Four boards, 0.5 kg in all, run the screen and sound of an indoor robot and should lift out of its housing together. From the middle of a free area of 640×170 mm on the deck, they sit in a row at x −230, −80, 110 and 240 mm, and measure 80×140, 160×120, 146×102 and 56×70, each with M3 holes 5 mm in from its edges for 8 mm press-in standoffs. Screw heads 6 mm high stand on the deck beneath them, cooling air and leads rise through a window there, and the deck offers M4 threads at x ±304, y −55 and 35; 150 sets a year.

The boards have to bridge the screw heads, so the tray is a low table: 580 mm long, 160 wide and 16 high, with a 22 mm foot at each end. That leaves 14.5 mm underneath for the heads, air and leads.

It is cut and folded from 1.5 mm galvanised sheet, which needs no paint inside a housing. The sixteen standoff holes are 4.2 mm and cut in the same pass, so the boards' positions don't depend on the folds.

Only the ends are held. Tray and boards weigh about 1.7 kg, and the top sags about 1 mm if the legs keep its ends from turning. It gives more under a thumb, so plugs are best fitted before the tray goes in. Four screws, reached from above, release the whole set.

CAD program (CadQuery, mm):

```python
"""Media tray."""

import cadquery as cq

SKIN, SKIN_R = 1.5, 1.5
CLEAR = {3: 3.4, 4: 4.5, 5: 5.5, 6: 6.6, 8: 9}  # ISO 273 clearance holes
CORNERS = [(1, 1), (-1, 1), (-1, -1), (1, -1)]
BOARD_EDGE = 5
MEDIA_X, MEDIA_Y, MEDIA_L, MEDIA_W, MEDIA_H, MEDIA_FOOT = 0, 160, 580, 160, 16, 22
MEDIA_BOARDS = {"timing": (-230, 80, 140), "display": (-80, 160, 120), "computer": (110, 146, 102), "amplifier": (240, 56, 70)}  # x, length, width


def grid(size, about=(0, 0)):
    """The corners of a rectangle."""
    return [(about[0] + i * size[0] / 2, about[1] + j * size[1] / 2) for i, j in CORNERS]


def board_holes(length, width, about=(0, 0)):
    return grid((length - 2 * BOARD_EDGE, width - 2 * BOARD_EDGE), about)


MEDIA_SCREWS = grid((MEDIA_L + MEDIA_FOOT + 6, MEDIA_W - 70), (MEDIA_X, MEDIA_Y - 10))
MEDIA_STANDOFFS = [p for x, length, width in MEDIA_BOARDS.values() for p in board_holes(length, width, (x, MEDIA_Y))]


def hat(length, width, height, foot, t, r):
    """A folded hat section along Y that stands on z = 0; length and height are outside sizes."""
    x = length / 2
    end = x + foot
    body = (
        cq.Workplane("XZ")
        .polyline([
            (-end, 0), (-x + t, 0), (-x + t, height - t), (x - t, height - t), (x - t, 0), (end, 0),
            (end, t), (x, t), (x, height), (-x, height), (-x, t), (-end, t),
        ])
        .close()
        .extrude(width / 2, both=True)
    )
    # inside of the bends, then outside; the ends of the feet stay sharp
    body = body.edges("|Y and (not (>Z or <Z))").filter(lambda e: abs(e.Center().x) < x + t).fillet(r)
    return body.edges("|Y and (>Z or <Z)").filter(lambda e: abs(e.Center().x) < x + t).fillet(r + t)


STANDOFF_HOLE = 4.2

tray = hat(MEDIA_L, MEDIA_W, MEDIA_H, MEDIA_FOOT, SKIN, SKIN_R)
for d, points in ((CLEAR[4], MEDIA_SCREWS), (STANDOFF_HOLE, MEDIA_STANDOFFS)):
    holes = (
        cq.Workplane("XY")
        .pushPoints([(x - MEDIA_X, y - MEDIA_Y) for x, y in points])
        .circle(d / 2)
        .extrude(MEDIA_H)
    )
    tray = tray.cut(holes)

result = tray
```
